Floor of the equipment bay in a crop spraying drone. Datum: plate centre, x toward the tail, mm.
- Four arm roots on the 45° diagonals: M4 screws at radius 143 and 183, 20 each side; 3 mm pins at radius 163, 20.5 each side. Each root pulls outward with 1.7 kN.
- Root lips hang down from radius 192; the plate ends inside them.
- M3 posts: (±176, ±45), (±45, ±176), (±132, ±55), (29, ±45), (95, ±45).
- M5 tank screws: (-37, 0 and 37, ±119), 250 N together; on each side their heads sit on an aluminium bar, 154 x 10 x 8 high, that lies on the floor and carries the load out to the arm roots. M4 tray screws: (-55, ±81), (68, ±81).
- Eight-sided ring of 1.5 walls, centred 186 out, with 20 mm tabs: ±45 along the x and y sides, ±51.1 along the diagonal ones.
- Mast spigot 5.9 at (22, -108); M6 aerial at (172, -78); 20 mm grommets at (±157, -30).
- Drains at the nose, breathes at the tail.
- Spray chemicals; 200 a year.

This is a flat piece with many holes and a pull in its own plane, so I cut it by laser from 1.5 mm 6061-T6 and anodise it against the chemicals.

The thickness follows from the arm roots. Each pulls 1.7 kN, and its four M4 screws hold that by clamping. Should they slip, the two pins bear first: 850 N each on 3 x 1.5 mm is 190 MPa, still below the alloy's yield.

The outline is an octagon, 380 mm across flats with 10 mm corners. It stops 2 mm short of the root lips and leaves about 3 mm of ledge outside the walls.

The root screws get 4.5 mm clearance holes, and the pins 3.2 mm holes, so the pins aim the arms and the screws only clamp. The wall tabs drop into slots 23.6 x 1.8 mm, which leave room for sealant. Two 4 mm holes at (±172, 0) do the draining and breathing; the nose one takes a push-in valve.

CAD program (CadQuery, mm):

```python
"""Lower plate."""

from math import cos, radians, sin, tan
import cadquery as cq

FRAME_APOTHEM, FRAME_CORNER = 190, 10  # regular octagon
PLATE_T = 1.5
WALL_APOTHEM = 186
WALL_T = 1.5
WALL_SEAM = 0.2
TAB_PITCH = 90
SLOT_L = 23.6
SLOT_W = 1.8
RIM_POSTS = [(sx * a, sy * b) for a, b in ((176, 45), (45, 176)) for sx in (1, -1) for sy in (1, -1)]
INNER_POSTS = [(sx * 132, sy * 55) for sx in (1, -1) for sy in (1, -1)]
ALL_POSTS = RIM_POSTS + INNER_POSTS
GROMMET_HOLE = 20
WEEP_HOLE, WEEPS = 4, ((-172, 0), (172, 0))  # water leaves by a duckbill at the nose; the hole at the tail stays open, and the barometers breathe through it
POWER_WAY = (157, -30)
PUMP_WAY = (-157, -30)
AERIAL_AT = (172, -78)
MAST_AT = (22, -108)
ARM_ANGLES = (-45, 45, 135, 225)
ROOT_W = 51
ROOT_SCREW_R = 163
ROOT_SCREW_PITCH = 40
DOWEL_Y = 20.5
DOWEL_HOLE = 3.2
STEP_Y = 119
TANK_NUT_X = (-37, 0, 37)
TANK_NUTS = [(x, sy * STEP_Y) for x in TANK_NUT_X for sy in (1, -1)]
TRAY_SCREWS = [(x, sy * 81) for x in (-55, 68) for sy in (1, -1)]
BOARD_X = 62
BOARD_HOLES = (66, 90)
BOARD_SCREWS = [(BOARD_X + sx * BOARD_HOLES[0] / 2, sy * BOARD_HOLES[1] / 2) for sx in (1, -1) for sy in (1, -1)]


def spin(x, y, angle):
    a = radians(angle)
    return x * cos(a) - y * sin(a), x * sin(a) + y * cos(a)


ROOT_HOLES = [(ROOT_SCREW_R + du * ROOT_SCREW_PITCH / 2, dv * ROOT_SCREW_PITCH / 2) for du in (-1, 1) for dv in (-1, 1)]
ROOT_SCREWS = [spin(u, v, a) for a in ARM_ANGLES for u, v in ROOT_HOLES]
ROOT_DOWELS = [spin(ROOT_SCREW_R, side * DOWEL_Y, a) for a in ARM_ANGLES for side in (1, -1)]
WALL_HALF = round((WALL_APOTHEM - WALL_T / 2) * tan(radians(22.5)) - WALL_SEAM, 1)
CORNER_WALL_L = WALL_HALF - ROOT_W / 2 - WALL_SEAM
CORNER_WALL_V = WALL_HALF - CORNER_WALL_L / 2
WALL_SLOTS = [(*spin(WALL_APOTHEM, side * v, a + turn), a + turn + 90) for a in ARM_ANGLES for v, turn in ((TAB_PITCH / 2, 45), (CORNER_WALL_V, 0)) for side in (1, -1)]
LOWER_HOLES = {4.5: ROOT_SCREWS + TRAY_SCREWS, 3.4: ALL_POSTS + BOARD_SCREWS, 5.5: TANK_NUTS, 6: [MAST_AT], 6.5: [AERIAL_AT], GROMMET_HOLE: [POWER_WAY, PUMP_WAY],
               DOWEL_HOLE: ROOT_DOWELS, WEEP_HOLE: WEEPS}


plate = (
    cq.Workplane("XY")
    .transformed(rotate=(0, 0, 22.5))
    .polygon(8, 2 * FRAME_APOTHEM / cos(radians(22.5)))
    .extrude(PLATE_T)
    .edges("|Z")
    .fillet(FRAME_CORNER)
)

for d, places in LOWER_HOLES.items():
    plate = plate.cut(cq.Workplane("XY").pushPoints(places).circle(d / 2).extrude(PLATE_T))

for x, y, a in WALL_SLOTS:
    slot = cq.Workplane("XY").transformed(offset=(x, y, 0), rotate=(0, 0, a)).slot2D(SLOT_L, SLOT_W).extrude(PLATE_T)
    plate = plate.cut(slot)

result = plate
```
